- Closes the driven end of a vacuum robot's brush roller and passes the torque into it: 0.04 N m running, 0.12 at a jam, 1,250 rpm.
- Datum: end face of the roller's core, on its axis; outward positive; mm.
- Core, ABS: 22 outside, bore 16.7 at the mouth, narrowing by 0.7° a side.
- Bristle rows and rubber blades lie in grooves of the core, flush with it, up to 0.2 from its end; they must not lift there. Their standing parts begin 2.5 or more from the end.
- Drive socket, acetal: 5.95 square, mouth at 4.4, 8.7 deep, in a boss 9.8 across.
- Housing wall behind it at 7.8; chamber radius 19.2.
- The owner tilts the roller 8° to lift it out.
- Long hair winds toward this end. 100,000 a year.

Torque has to get from a loose socket into a glued joint, so I choose ABS: it bonds to the ABS core as one material. It is a simple two-plate moulding.

A spigot 5 mm long fills the core's bore. Round it, a lip reaches 2.2 mm back over the core and holds down the ends of rows and blades.

The peg is 5.6 mm square with a tapered tip. Its 0.35 mm of play over about 2.4 mm of straight engagement lets the roller tilt out by 8°. At a jam the peg sees 120 / (0.208 x 5.6³) = 3.3 MPa of shear, far below what ABS bears.

Against hair, the 27 mm collar carries a thin rim out to 6.4. It overlaps the socket's boss by 2 mm and stops 1.4 short of the wall. That narrows the way in but does not close it: the boss's bearing sits in that wall, so a hair that slips over the rim runs straight in through the gap and winds up on the boss beside the bearing. The owner has to cut it away there when the roller is out. The inside is cored to keep the walls even.

The part in CadQuery (millimetres):

```python
"""Drive plug."""

import cadquery as cq

DRAFT = 0.6
CORE_D = 22

PEG, COLLAR_RING_D, LIP_L = 5.6, 27, 2.2
COLLAR_W = 4
CORE_BORE = 16.7


def roller_plug(rim):
    """A collar against hair, on a spigot that goes into the core; z = 0 is the core's end. Its lip lies over the ends of rows and blades."""
    r, spigot, lip = COLLAR_RING_D / 2, CORE_BORE / 2 - 0.03, CORE_D / 2 + 0.1
    return (
        cq.Workplane("XZ")
        .polyline([
            (0, 0), (spigot - 1.7, 0), (spigot - 1.6, -5), (spigot - 0.07, -5), (spigot, 0),
            (lip, 0), (lip + 0.3, -LIP_L), (r - 0.1, -LIP_L), (r, 0), (r - 0.08, rim), (r - 1.5, rim),
            (r - 1.6, 1.8), (4.6, 1.8), (4.5, COLLAR_W), (0, COLLAR_W),
        ])
        .close()
        .revolve(360, (0, 0, 0), (0, 1, 0))
    )


peg, end = cq.Sketch().rect(PEG, PEG).vertices().fillet(0.6), COLLAR_W + 2.8

plug = (
    roller_plug(COLLAR_W + 2.4)
    # The square peg turns in its play until its corners bear; the same play lets the roller tilt 8 degrees out of the socket for cleaning
    .union(cq.Workplane("XY", origin=(0, 0, COLLAR_W)).placeSketch(peg).extrude(end - COLLAR_W))
    .union(cq.Workplane("XY", origin=(0, 0, end)).placeSketch(peg).extrude(1, taper=20))
    .cut(cq.Workplane("XY").circle(5 / 2).extrude(COLLAR_W - 1.6, taper=DRAFT))
    .cut(cq.Workplane("XY").circle(2.2 / 2).extrude(COLLAR_W + 2.2, taper=DRAFT))
)

result = plug
```
